Two electronic units of an AGV are to sit above its lift motor, on one carrier between the frame's ribs. Datum: the robot's centre at floor level, x forward, z up, in mm.

- Ribs: at y ±72, tops at z 110, with M6 threads at x 172 and 276.
- Controller: 0.7 kg, 68 (x) by 130 (y), centred at x 182, with four M4 screws at x 155 and 209, y ±60.
- Interface board: 66 by 100, centred at x 252, with four M3 screws at x 223 and 281, y ±46. It must stand 8 above the carrier.
- The motor's top is at z 92. Servo drives begin at y ±88. Behind the carrier, the lift's housing ends at x 143 and rises to z 113.
- Both units are changed from above, with no access underneath.
- 300 a year; dry, indoor use.

Flat sheet is enough. The load is under a kilogram and the ribs are only 144 apart, so folded edges would add bends for nothing. The tray is 2 mm DC01, laser-cut and zinc-plated.

It measures 141 × 164 with 4 mm corners. Lengthwise it holds the controller, a 3 mm gap and the board, and its rear edge stays 3 clear of the lift's housing. Across, it covers both ribs and stops 6 short of the servo drives.

As nobody can reach underneath, the threads belong to the tray. Four 5.4 mm holes take M4 clinch nuts for the controller, and four 4.2 mm holes take pressed-in M3 standoffs that lift the board by 8. The nuts project 2 mm below and stay 16 above the motor. Four 6.6 mm holes fit the ribs' M6 threads.

The two front standoffs set the front edge, at x 287. A pressed-in M3 standoff needs about 6 from its centre to the edge, or the edge bulges and the grip weakens. With the edge at x 286 they would have only 5.

CAD program (build123d, mm):

```python
"""Electrics tray."""

from build123d import *

CLEARANCE = 28
BASE_T = 12
BASE_TOP = CLEARANCE + BASE_T
RIB = (510, 12, 70)
RIB_Y = 72
RIB_X = 33
RIB_SEATS = (139, 243)
RIB_TOP = BASE_TOP + RIB[2]
SHEET_T, TRAY_X, TRAY_W = 2, (146, 287), 164  # the front edge lies 6 from the board's standoffs
TRAY_TOP = RIB_TOP + SHEET_T
CONTROLLER_X = 182
CONTROLLER = (130, 68, 42)
BOARD_X = 252
BOARD = (100, 66)
BOARD_INSET = 4
BOARD_LIFT = 8
CLEAR = {3: 3.4, 4: 4.5, 5: 5.5, 6: 6.6, 8: 9, 10: 11, 12: 13}
CLINCH = {3: (4.2, 6.3, 1.5), 4: (5.4, 7.9, 2), 5: (6.4, 8.7, 2)}  # self-clinching nuts: hole, body and height
SIDES = (-1, 1)


def four(pitch, at=(0, 0)):
    return [(at[0] + i * pitch[0] / 2, at[1] + j * pitch[1] / 2) for i in SIDES for j in SIDES]


def in_plan(places, points):
    """Where the points of a piece lie in each of its copies."""
    return [tuple((place * Pos(x, y, 0)).position)[:2] for place in places for x, y in points]


TRAY_SCREWS = [(RIB_X + x, side * RIB_Y) for x in RIB_SEATS for side in SIDES]
BOARD_SCREWS = four((BOARD[1] - 2 * BOARD_INSET, BOARD[0] - 2 * BOARD_INSET), (BOARD_X, 0))


def unit_holes(size):
    return four((size[0] - 10, size[1] - 14))


CONTROLLER_PLACE, BOARD_PLACE = (Pos(x, 0, z) * Rot(0, 0, 90) for x, z in ((CONTROLLER_X, TRAY_TOP), (BOARD_X, TRAY_TOP + BOARD_LIFT)))
CONTROLLER_SCREWS = in_plan([CONTROLLER_PLACE], unit_holes(CONTROLLER))

with BuildPart() as tray:
    with BuildSketch(Plane.XY.offset(RIB_TOP)):
        with Locations((sum(TRAY_X) / 2, 0)):
            RectangleRounded(TRAY_X[1] - TRAY_X[0], TRAY_W, 4)
    extrude(amount=SHEET_T)
    for d, points in ((CLEAR[6], TRAY_SCREWS), (CLINCH[4][0], CONTROLLER_SCREWS), (CLINCH[3][0], BOARD_SCREWS)):
        with Locations(*points):
            Hole(d / 2)

result = tray.part
```
